Enamelled wire on a 560 V bus must never touch the steel of the stator slot it lies in. This piece goes between them. Each motor has twelve slots, so 36,000 are needed a year.

Distances run from the shaft axis along the middle of a tooth. The teeth are 7 mm wide and 30° apart. Each flank runs from 28.3 to 39.5 mm. There the slot's floor stands square to the tooth and meets the next tooth's floor halfway. At the inner end the shoe slopes from the flank to a tip at 27 mm, 5.7 mm off the tooth's middle. Slot corners have a 0.5 mm radius. The coil begins at 29.6 mm. After winding, a plastic wedge is slid in, and fills the slot's mouth from the coil to this piece's lips.

The stack is 64 mm long. Beyond each end the coil is carried on a plastic saddle, with 3.1 mm of height beneath it for this piece. We want 3 mm of creepage from wire to steel. The winding reaches 144 °C and is varnished afterwards.

The liner takes room from the copper, so it should be thin, and it has to live at 144 °C. PPSU film of 0.25 mm does both. A strip is cut flat and folded hot over a former of the slot's shape.

It is one open channel that follows both flanks, the two halves of the floor and the undersides of both shoes, with 0.5 mm bends to match the slot's corners. There is no joint on the steel side for a wire to find.

The sloping underside of a shoe is 2.54 mm long. The lip on it is 2.8 mm, so film and not a steel edge meets the wedge at the tip. From the first turn, the way to steel runs 1.3 mm down to the shoe and 2 mm out along the lip, under the wedge, which makes over 3 mm of creepage.

The length is 70 mm: 3 mm stands out at each end for the creepage. That just fits under the saddles, which then keep the liner from sliding out.

The part in build123d (millimetres):

```python
"""Slot liner."""

import math
from build123d import *

CORE_DRAFT = 1.8
SLOTS = 12
SHEET_T = 0.35  # over its varnish
SHEETS = 183
STACK_L = SHEETS * SHEET_T  # the stack is built to its length within 0.25, by a sheet more or less
TOOTH_W = 7
SHOE_AT = 28.3
SHOE_TIP_AT = 27
YOKE_AT = 39.5
SLOT_OPENING = 3
SLOT_R = 0.5
LINER_T = 0.25
LINER_OUT = 3
LINER_LIP = 2.8  # from the flank along the shoe's underside; it ends 0.26 past the tip


def lean(depth, degrees=CORE_DRAFT):
    return depth * math.tan(math.radians(degrees))


def mirrored(half):
    return [*half, *[(x, -y) for x, y in reversed(half) if abs(y) > 1e-9]]


HALF_SLOT = 180 / SLOTS


def beside_tooth(u, v):
    """A point u along a tooth and v off its middle, seen from the slot beside it, which lies along x."""
    point = Vector(u, v).rotate(Axis.Z, -HALF_SLOT)
    return (point.X, point.Y)


SHOE_W = 2 * (lean(SHOE_TIP_AT, HALF_SLOT) - SLOT_OPENING / 2 / math.cos(math.radians(HALF_SLOT)))
SLOT_HALF = [beside_tooth(SHOE_TIP_AT, SHOE_W / 2), beside_tooth(SHOE_AT, TOOTH_W / 2), beside_tooth(YOKE_AT, TOOTH_W / 2), beside_tooth(YOKE_AT, lean(YOKE_AT, HALF_SLOT))]
LIP_END = Vector(SLOT_HALF[1]) + (Vector(SLOT_HALF[0]) - Vector(SLOT_HALF[1])).normalized() * LINER_LIP
LINER_PATH = mirrored([(LIP_END.X, LIP_END.Y), *SLOT_HALF[1:]])
LINER_L = STACK_L + 2 * LINER_OUT

with BuildPart() as liner:
    with BuildSketch(Plane.XY.offset(-LINER_L / 2)):
        with BuildLine():
            FilletPolyline(*LINER_PATH, radius=SLOT_R)
            offset(amount=LINER_T, side=Side.LEFT)
        make_face()
    extrude(amount=LINER_L, dir=(0, 0, 1))

result = liner.part
```
